In the foot of a toy robot, a double gear passes the drive from a quick 12-tooth pinion to the slow gear on the wheel's axle. The pinion is module 0.5 with a profile shift of +0.3, 13 mm away; the axle gear has 40 teeth of module 0.8, a shift of -0.3 and a 3 mm face, 20.8 mm away. The double gear turns freely on a fixed 2 mm steel pin between two faces 6.3 mm apart. From the lower face, the axle gear fills 0.3 to 3.3 mm and the pinion 3.3 to 6.6 mm. The axle gear carries up to 0.14 N m and turns at 150 rpm. The case is greased and closed, and 200,000 gears are needed a year.

The centre distances fix the teeth: 2 × 13 / 0.5 − 12 = 40 for the large gear and 2 × 20.8 / 0.8 − 40 = 12 for the small one. The shifts oppose those of the mating gears, -0.3 and +0.3, so the distances hold. On 12 teeth, +0.3 also avoids undercut roots.

Acetal runs on a steel pin without a bush, and both gears come out of the mould as one piece, with no joint to slip. The bore is 2.12 mm for free running.

The axle gear's teeth push with 0.14 / 0.016 = 8.8 N. Over 3 mm of face at module 0.8, with a form factor of 0.3, that is 8.8 / (3 × 0.8 × 0.3) = 12 MPa, which is modest for acetal.

The small gear is 3.5 mm long, so it covers the axle gear's whole face, but for 0.1 mm when it rides at the top of its end play. The large gear is 2.4 mm wide and passes 0.4 mm above the axle gear at mid-play, and 0.2 mm above it at the lowest. Overall length is 5.9 mm, which leaves 0.4 mm of end play.

The model, in build123d:

```python
"""Second gear. Its pin lies along Z; the lower face is at Z = 57.2, and the gear is drawn at mid-play, 0.2 mm above it."""

import math
from build123d import *

WALL = 1.8
LEAD = 0.4  # the lead-in of a socket or a peg
HIP_W = 54
MODULE, LAST_MODULE, SHIFT = 0.5, 0.8, 0.3
PINION_TEETH = 12
SECOND_TEETH = 40
CASE_W = HIP_W + WALL
AXLE_GEAR_W = 57.5
SECOND_W = 60.9
FACE = 2.4
GEAR_PIN = 2
CUT = Mode.SUBTRACT


def polar(radius, degrees, centre=(0, 0)):
    return centre[0] + radius * math.cos(math.radians(degrees)), centre[1] + radius * math.sin(math.radians(degrees))


def socket(at, d, z0, z1, slope=0, lead=LEAD):
    """A hole from its mouth at z0, with a lead-in; it narrows by slope."""
    r, way = d / 2, math.copysign(1, z1 - z0)
    return Pos(*at) * turned([(0, z0), (r + lead, z0), (r, z0 + way * abs(lead)), (r - slope * abs(z1 - z0), z1), (0, z1)])


def turned(profile):
    """A profile (radius, z) revolved about Z."""
    return Solid.revolve(Face(Wire.make_polygon([(r, 0, z) for r, z in profile])), 360, Axis.Z)


def gear(module, teeth, shift, z0, z1, turn=0):
    """Involute spur teeth of 20 degrees, with a tooth at turn. Pinions are shifted out and wheels in; the wheel gives most of the backlash."""
    pressure, pitch = math.radians(20), module * teeth / 2
    base, root, tip = pitch * math.cos(pressure), pitch + module * (shift - 1.25), pitch + module * (shift + (0.85 if shift > 0 else 0.95))
    thick = module * (math.pi / 2 + 2 * shift * math.tan(pressure) - (0.05 if shift > 0 else 0.15))
    involute = lambda r: math.tan(a := math.acos(min(base / r, 1))) - a
    flank = [(r, math.degrees(thick / 2 / pitch + involute(pitch) - involute(r))) for r in (max(base, root), (max(base, root) + tip) / 2, tip)]
    edges, step = [], 360 / teeth
    for k in range(teeth):
        rise, fall = ([Vector(*polar(r, turn + k * step + way * a), z0) for r, a in flank[::-way]] for way in (-1, 1))
        floor = [Vector(*polar(root, turn + k * step + a), z0) for a in (flank[0][1], step - flank[0][1])] if base > root else []
        gap = [fall[-1], *floor, Vector(*polar(flank[0][0], turn + (k + 1) * step - flank[0][1]), z0)]
        edges += [Edge.make_three_point_arc(*rise), Edge.make_line(rise[-1], fall[0]), Edge.make_three_point_arc(*fall), *map(Edge.make_line, gap, gap[1:])]
    return Solid.extrude(Face(Wire(edges)), (0, 0, z1 - z0))


with BuildPart() as cluster:
    add([gear(MODULE, SECOND_TEETH, -SHIFT, SECOND_W, SECOND_W + FACE), gear(LAST_MODULE, PINION_TEETH, SHIFT, AXLE_GEAR_W - 0.1, SECOND_W,
                                                                             180 / PINION_TEETH)])
    add(socket((0, 0), GEAR_PIN + 0.12, SECOND_W + FACE, CASE_W, lead=0.3), mode=CUT)

result = cluster.part
```
